Between a robot vacuum's brush motor and its roller, one gear bridges the distance without changing the ratio. It turns at about 1,050 rpm on a fixed steel pin of 2 mm. Its driver is a nylon pinion, module 0.6, 13 teeth, shifted +0.3, 14.1 mm from the pin. It drives an acetal gear of the same module, 28 teeth, shifted +0.3, 18.6 mm from the pin on nearly the opposite side. Measured from the lid's inner face, the driven gear's teeth lie from 0.6 to 3.8 mm and the pinion's from 0.2 to 4.5 mm. A wheel 24.7 mm across, moulded in one with the pinion, lies from 4.5 to 8.5 mm and passes behind the gear. A 3 mm peg, 3.6 mm off the pin's axis, supports the gear from behind at 4.0 mm. Tooth force is 6 N, with peaks of 18 N. The case is greased and closed. 50,000 a year.

The two centre distances fix 34 teeth with a shift of −0.3, which balances the +0.3 of both neighbours. The face is 3.2 mm wide, level with the driven gear.

As the meshes lie almost opposite, both push the gear the same way, and the pin carries about twice the tooth force: 36 N at peak. The chamfers leave 2.9 mm of the 3.6 mm bore to bear on the pin, so that is 6.2 MPa, and 2.1 MPa in normal running. Acetal suits this as long as the grease stays. It also runs against an acetal neighbour, which is the weaker pairing of the two meshes.

The web is thinned to 1.8 mm between radii of 5.6 and 7.9 mm, so that the moulded rim shrinks evenly. Inside 5.6 mm it keeps its full thickness, because the support peg bears there. A 5 mm boss, 0.4 mm high, faces the lid, so the teeth cannot rub on it. End play is 0.2 mm at the lid and 0.2 mm at the peg.

The part in CadQuery (millimetres):

```python
"""Idler gear. z runs along the pin toward the lid, whose inner face is at z = 10.9."""

import math
import cadquery as cq

CHAMFER = 0.35
IDLER = (0.6, 34, -0.3)
BACKLASH = 0.1
CASE_RIM = 10.9


def sin(a):
    return math.sin(math.radians(a))


def cos(a):
    return math.cos(math.radians(a))


def tan(a):
    return math.tan(math.radians(a))


def teeth(plane, module, count, shift):
    """A spur gear of 20 degrees, with a tooth on +x."""
    pitch = module * count / 2
    base, root, tip = pitch * cos(20), pitch - module * (1.25 - shift), pitch + module * (1 + shift)
    middle = (max(root, base) + 2 * tip) / 3 - module / 3

    def involute(r):
        return math.degrees(math.sqrt((r / base) ** 2 - 1) - math.acos(base / r))

    def half(r):
        thickness = module * (math.pi / 2 + 2 * shift * tan(20)) - BACKLASH / 2
        return math.degrees(thickness / 2 / pitch) + involute(pitch) - involute(max(r, base))

    def at(k, r, side):
        angle = k * 360 / count + side * half(r)
        return r * cos(angle), r * sin(angle)

    outline = plane.moveTo(*at(0, root, -1))
    for k in range(count):
        if k:
            outline = outline.lineTo(*at(k, root, -1))
        outline = (
            outline.threePointArc(at(k, middle, -1), at(k, tip, -1))
            .lineTo(*at(k, tip, 1))
            .threePointArc(at(k, middle, 1), at(k, root, 1))
        )
    return outline.close()


HIGH_PLANE = (7.1, 10.3)
END_PLAY = 0.2
GEAR_PIN = 2
RUNNING = 0.12


def tip(gear):
    module, count, shift = gear
    return module * (count / 2 + 1 + shift)


def web(gear, hub, z0, z1):
    """The rooms on both sides of a wheel's web."""
    rim = tip(gear) - 2.25 * gear[0] - 1.4
    middle = (z0 + z1) / 2
    low = cq.Workplane("XY", origin=(0, 0, middle - 0.9)).circle(rim).circle(hub).extrude(z0 - 1 - (middle - 0.9))
    high = cq.Workplane("XY", origin=(0, 0, middle + 0.9)).circle(rim).circle(hub).extrude(z1 + 1 - (middle + 0.9))
    return low.add(high).combine()


gear = teeth(cq.Workplane("XY", origin=(0, 0, HIGH_PLANE[0])), *IDLER).extrude(HIGH_PLANE[1] - HIGH_PLANE[0])
gear = gear.cut(web(IDLER, 5.6, *HIGH_PLANE))
gear = gear.union(
    cq.Workplane("XY", origin=(0, 0, HIGH_PLANE[1])).circle(5 / 2).extrude(CASE_RIM - END_PLAY - HIGH_PLANE[1])
)
gear = (
    gear.faces(">Z")
    .workplane(origin=(0, 0, 0))
    .hole(GEAR_PIN + RUNNING)
    .edges(cq.selectors.RadiusNthSelector(0))
    .chamfer(CHAMFER)
)

result = gear
```
